Between the cast housing of a robot's wrist joint and its plastic cap lies a wedge-shaped gap. A light-coloured trim piece fills it, centres the cap and presses the seal. z runs along the joint's axis, x toward the housing's round side port, where the part of the arm nearer the base joins on.

- Housing rim: slopes from z = 52 mm at x = −45 to z = 96.5 mm at x = 45.5, with a 3.5 mm wall. Half width 44.4 mm at x = 0, 41.4 mm at x = 20 and 30.5 mm at x = 35, closing at x = 44.2; round behind the axis.
- A foam seal fills 1.35 mm above that rim.
- Cap: its lower edge slopes from z = 68 mm at x = −45 to z = 99.5 mm at x = 45.5, with a 2.2 mm wall. The two stay joined for good, and four M3 screws through 3.4 mm holes in the cap hold them to posts in the housing.
- The outside must run on smoothly from housing to cap.
- Cap and trim come off together, and must find their place again by hand.
- 3,000 a year, IP54, 0 to 50 °C.

The two slopes differ, so the piece is a crescent: about 14.5 mm high behind and under 2 mm in front. That shape, with locating ribs at this volume, points to injection moulding. I use PC-ABS, the same family as a bonded plastic cap would want, coloured in the material so that it needs no paint.

The wall is 3 mm, enough to press the foam and give the cap's edge a full bonding face. The outside follows the housing's surface.

Four ribs, at 36° either side of the x axis in front and behind, do the centring. Their feet reach about 3.5 mm into the housing, and are bevelled to find their way in. In front the housing's wall leans inward: feet set by its bore 2 mm above the rim, at a radius of 40.4 mm, would have 1.3 mm of play there, and the front of the trim could be set down over 1 mm out of place. So the feet are set by the bore close to the rim, the front ones at a radius of 41.3 mm, and all four have 0.2 to 0.3 mm of play. By hand the trim so can't be set down more than about 0.24 / sin 36° = 0.4 mm to one side. But the feet hardly keep it from turning, as the housing's bore is nearly round: it can sit about 3° askew, which is 44 × sin 3° = 2.3 mm at the front. In this it doesn't yet find its place by hand as it must, and has to be turned until the cap's four screws go in. Two small ribs cast on the inside of the housing's wall, one on each side of a rear foot with 0.5 mm of play, would stop the turning, and should be added before the housing's casting tool is made. The screws then bring the trim into line, with (3.4 − 3) / 2 = 0.2 mm of play in their holes. Under the trim the front feet push the seal's inner edge outward by up to 0.4 mm, which the soft foam allows. The ribs' heads stand 2 mm into the cap with 0.2 mm of play. Each rib is widest, at 2.2 mm, near the upper face and narrows toward both ends, so it draws from both halves of the mould.

The model, in build123d:

```python
"""Wrist cap ring."""

import math
from bisect import bisect
from functools import cache
from types import SimpleNamespace
from build123d import *

LEAD_IN = 0.5
BEARING_FIT = 0.005
SEAM_GAP = 0.5
CAP_WALL = 2.2
RING_WALL = 3
GASKET_GAP = 1.35
SHOULDER = SimpleNamespace(
    name="Shoulder", seam_r=75, belly_r=78, crown_r=73, belly_z=78, top=172, edge_r=6, port_z=84, port_x=78, rim=(102, 161), trim=(124, 164.5), band=10,
    wall=4.5, neck_r=73.5, socket_r=68, throat_r=61, seam_screw=(4, 12), seam_count=20,
    gear=32, ratio=121, rated=178, average=281, peak=459, speed=120, gear_grams=3100, mesh_r=40.5, spline_r=55, spline_h=15, gear_r=71, gear_h=44, cord=1.5,
    gear_screw=(5, 45), gear_circle=66, out_screw=(5, 16), out_circle=50, out_count=12, carrier=5, ledge=12.5, lip_r=65, lip_h=6,
    input_r=22.5, input_bore_r=18, bearing_r=29, bearing="6809", shaft_r=17.5, shaft_bore_r=14, tube_r=12.5, tube_bore_r=11, clip=(16.5, 1.5),
    stator_r=55, gap_r=37, rotor_bore_r=27, stack=29, coil_h=6.5, motor_nm=3.7, motor_rpm=2500, motor_grams=(720, 370, 375),
    post_circle=62, post_angle=45, post_r=6, board_r=67, notch_y=44, cap_post=40, slip_nm=3.2, amps=16, bus_amps=32, lead=18, cuts=(85, 23, 40),
    tail_bearing="6705", tail_r=16, grommet_h=24, sink_x=(7, 24), shelf_y=52)
ELBOW = SimpleNamespace(
    name="Elbow", seam_r=58, belly_r=60, crown_r=56, belly_z=55, top=131, edge_r=5, port_z=63, port_x=60, rim=(72, 122.5), trim=(90, 125.5), band=10,
    wall=4, neck_r=56.5, socket_r=52, throat_r=44, seam_screw=(4, 12), seam_count=12,
    gear=25, ratio=101, rated=87, average=140, peak=204, speed=180, gear_grams=1440, mesh_r=31.5, spline_r=42.5, spline_h=12, gear_r=55, gear_h=34, cord=1.5,
    gear_screw=(4, 35), gear_circle=51, out_screw=(4, 16), out_circle=38.5, out_count=12, carrier=5, ledge=9.5, lip_r=50, lip_h=5,
    input_r=17.5, input_bore_r=14.5, bearing_r=23.5, bearing="6807", shaft_r=17.5, shaft_bore_r=14, tube_r=12.5, tube_bore_r=11, clip=(16.5, 1.5),
    stator_r=42.5, gap_r=29, rotor_bore_r=21, stack=18, coil_h=5.5, motor_nm=1.9, motor_rpm=3100, motor_grams=(270, 195, 165),
    post_circle=47, post_angle=60, post_r=5, board_r=52, notch_y=41, cap_post=22, slip_nm=1.75, amps=11.5, bus_amps=16, lead=20, cuts=(80, 23, 37),
    tail_bearing="6705", tail_r=16, grommet_h=14, sink_x=(4.5, 12.5), shelf_y=38)
WRIST = SimpleNamespace(
    name="Wrist", seam_r=43, belly_r=45, crown_r=43, belly_z=38, top=104, edge_r=4, port_z=52.5, port_x=45.5, rim=(52, 96.5), trim=(68, 99.5), band=7.5,
    wall=3.5, neck_r=41.8, socket_r=38, throat_r=31, seam_screw=(3, 10), seam_count=8,
    gear=17, ratio=101, rated=31, average=51, peak=70, speed=180, gear_grams=560, mesh_r=21.5, spline_r=30, spline_h=8, gear_r=40, gear_h=24, cord=1,
    gear_screw=(3, 25), gear_circle=37, out_screw=(3, 10), out_circle=27, out_count=8, carrier=4, ledge=7, lip_r=36, lip_h=4,
    input_r=12.5, input_bore_r=9.5, bearing_r=18.5, bearing="6805", shaft_r=12, shaft_bore_r=9.5, tube_r=8.5, tube_bore_r=7.5, clip=(11.45, 1.2),
    stator_r=30, gap_r=21.5, rotor_bore_r=15, stack=10, coil_h=4.5, motor_nm=0.5, motor_rpm=3100, motor_grams=(68, 70, 60),
    post_circle=34, post_angle=60, post_r=3.8, board_r=38, notch_y=32, cap_post=17, slip_nm=0.5, amps=2.7, bus_amps=8, lead=24, cuts=(70, 21, 34),
    tail_bearing="6703", tail_r=11.5, grommet_h=10)
SIZES, COOLED = (SHOULDER, ELBOW, WRIST), (SHOULDER, ELBOW)
BEARING_WIDTH = 7
CARRIER_LIP = 1.5
RETAINER_GROOVE = (0.6, 0.9)
PLATE = 1.5
THIN_PLATE = 1
LINING_FRICTION = 0.35
LEVER_PLAY = 0.25
BOARD = 1.6
LOW_POST = 18
MID_POST = 7
READER_Z = PLATE + LOW_POST
BOARD_Z = READER_Z + BOARD + MID_POST
for j in SIZES:
    j.depth = j.band + SEAM_GAP  # from the seam to the floor of a socket
    j.port = j.port_x + j.depth
    j.seat = j.gear_h + j.carrier
    j.stack_z = j.seat + 1 + j.coil_h
    j.sleeve_top = j.stack_z + j.stack + 2
    j.posts_z = j.stack_z + j.stack + j.coil_h + 4
    j.bearing_z, j.race_r = j.seat - CARRIER_LIP - BEARING_WIDTH, j.bearing_r + BEARING_FIT
    j.cap_seat = j.posts_z + BOARD_Z + BOARD + j.cap_post
    j.pilot_r, j.groove_r = j.spline_r + 1.5, j.bearing_r + RETAINER_GROOVE[0]
    j.guide_r, j.catch_r, j.tooth_r, j.hub_r, j.lining_r, j.pivot, j.ear = (j.shaft_r + more for more in (6, 8, 9.5, 9, 11.5, 10, 12.5))
    j.push_x, j.flat, j.hub_flat = -j.ear - LEVER_PLAY - THIN_PLATE / 2, j.shaft_r - 1, j.hub_r - 1
    j.brake_newtons = 5 * round(j.slip_nm * 1000 / (2 * LINING_FRICTION * j.lining_r) / 5)
    j.notch_x, j.bundle, j.bore_bundle = 0.79 * j.board_r, 3.4 if j is WRIST else 5.9, 5.9 if j is SHOULDER else 3.4
    j.phases = list("UUUVVVWWW" if j is SHOULDER else "UUVVWW")
SHOULDER.plugs = [(0, -25, 0), (35, -2, 90), (0, 37.5, 0), (-38, 16, 90), (0, -39, 0), (21, 8, 90), (46, 16, 90)]  # bus from bore and port, motor, brake, encoders, data from bore and port
ELBOW.plugs = [(0, -22, 0), (27, 0, 90), (0, 34, 0), (-38, 16, 90), (0, -35, 0), (19, 8, 90), (35, 17, 90)]
WRIST.plugs = [(0, -17, 0), (20, 0, 90), (0, 26.5, 0), (-29, 14.5, 90), (0, -27, 0), (13.4, 7, 90), (25, 14.5, 90)]
SHOULDER.cans = [(0.72, 150), (0.72, 30), (0.84, 120), (0.84, 60)]  # the bridge's capacitors: share of the board's radius, angle
ELBOW.cans, WRIST.cans = [(0.72, 150), (0.72, 210), (0.72, 290)], [(0.72, 150)]


def polar(r, angle, z=0):
    return (r * math.cos(math.radians(angle)), r * math.sin(math.radians(angle)), z)


def spaced(count, start=0):
    return [start + 360 * k / count for k in range(count)]


def turned(profile, mode=Mode.ADD, frame=Location()):
    """Revolves a profile of (radius, z) about the frame's z."""
    with BuildSketch(Plane(frame * Plane.XZ.location)) as half:
        Polygon(*profile, align=None)
    revolve(half.sketch.faces(), frame.z_axis, mode=mode)


def ring(inner, outer, z0, z1, mode=Mode.ADD, frame=Location()):
    turned([(inner, z0), (outer, z0), (outer, z1), (inner, z1)], mode, frame)


def skin_radius(j, z):
    if z < j.belly_z:
        return j.belly_r - (j.belly_r - j.seam_r) * (1 - z / j.belly_z) ** 2
    return j.belly_r - (j.belly_r - j.crown_r) * ((z - j.belly_z) / (j.top - j.belly_z)) ** 2


def skin_section(j, z, wall, angles=tuple(spaced(60, 216))):
    """A half circle behind; in front a half oval, drawn out so far that the skin flows into the round port."""
    r, face = skin_radius(j, z) - wall, j.port_x - wall
    k = (max(r ** 2 - (j.seam_r - wall) ** 2, 0.08 * r ** 2) + (z - j.port_z) ** 2) / face ** 2
    k /= (1 + k ** 24) ** (1 / 24)
    blunt = lambda x: (1 - k) * (x / face / 1.5) ** 12  # closes the oval beyond the port's face
    outside = lambda x, y, _: y ** 2 + (k * x ** 2 + r ** 2 * (blunt(x) - blunt(face) * (x / face) ** 2) if x > 0 else x ** 2) > r ** 2
    return [polar(bisect(range(20000), False, key=lambda n: outside(*polar(n / 100 + 0.005, a))) / 100, a, z) for a in angles]


def lofted(sections):
    """A smooth solid through flat, closed rows of points."""
    side = Face.make_surface_from_array_of_points([[*row, row[0]] for row in sections], tol=0.02, min_deg=3, max_deg=3)
    return Solid(Shell([side, *(Face(Wire([edge])) for edge in side.edges() if edge.is_closed)]))


@cache
def skin(name, wall=0.0):
    """The outer body of a joint, or the room inside a wall; it runs on past the seam and the cap."""
    j = next(size for size in SIZES if size.name == name)
    with BuildPart(mode=Mode.PRIVATE) as body:
        add(lofted([skin_section(j, -4 + (j.top + 8) * n / 32, wall) for n in range(33)]))
        split(bisect_by=Plane.YZ.offset(j.port_x - wall), keep=Keep.BOTTOM)
    return body.part


def slant(j, heights, lift=0.0):
    """The plane through a height at the back of a joint and a height at its port."""
    along = Vector(j.port_x + j.belly_r, 0, heights[1] - heights[0]).normalized()
    return Plane((-j.belly_r, 0, heights[0]), x_dir=along, z_dir=(-along.Z, 0, along.X)).offset(lift)


def skin_reach(j, z, angle, wall):
    return math.hypot(*skin_section(j, z, wall, [angle])[0][:2])


def cap_ribs(j):
    """Four ribs inside the crescent ring: their feet enter the housing's rim, and their heads the cap"""
    with BuildPart(mode=Mode.PRIVATE) as ribs:
        for angle in (36, -36, 144, -144):
            share = (polar(j.belly_r - j.wall, angle)[0] + j.belly_r) / (j.port_x + j.belly_r)
            rim, trim = (low + share * (high - low) for low, high in (j.rim, j.trim))
            foot, head = rim - 3.5, trim + 2
            pilot_r = skin_reach(j, rim + 0.2, angle, j.wall) - 0.25  # close to the rim, as the housing's wall leans inward in front
            back, web, lug = skin_reach(j, rim + 2, angle, j.wall) - 1.75, skin_reach(j, trim, angle, 1.5), skin_reach(j, head, angle, CAP_WALL) - 0.2
            with BuildPart(mode=Mode.PRIVATE) as rib:
                for outer, cut, keep in ((web, slant(j, j.trim), Keep.BOTTOM), (lug, slant(j, j.rim, GASKET_GAP), Keep.TOP)):
                    ring(back - 1, outer, foot, head)
                    split(bisect_by=cut, keep=keep)
                turned([(back - 1, foot), (pilot_r - LEAD_IN, foot), (pilot_r, foot + 1.2), (pilot_r + 0.05, rim + 4), (back - 1, rim + 4)])  # ends below the cap's edge
                for z, r, width in ((foot, back + 0.2, 1.6), (trim - 1, back - 0.1, 2.2), (head, back - 0.05, 2.1)):
                    with BuildSketch(Plane.XY.offset(z).rotated((0, 0, angle))):
                        with Locations((r, 0)):
                            Rectangle(10, width, align=(Align.MIN, Align.CENTER))
                loft(ruled=True, mode=Mode.INTERSECT)
            add(rib.part)
    return ribs.part


SHOULDER.loops, ELBOW.loops, WRIST.loops = [(38, 38), (30, 13)], [(22, 22.5), (19, 13)], [(16.5, 16.5), (14, 13)]  # heights over the board of bus and data lead, to the bore and to the port
j = WRIST

with BuildPart() as crescent:
    add(skin(j.name))
    split(bisect_by=slant(j, j.rim, GASKET_GAP))
    split(bisect_by=slant(j, j.trim), keep=Keep.BOTTOM)
    add(skin(j.name, RING_WALL), mode=Mode.SUBTRACT)
    add(cap_ribs(j))

result = crescent.part
```
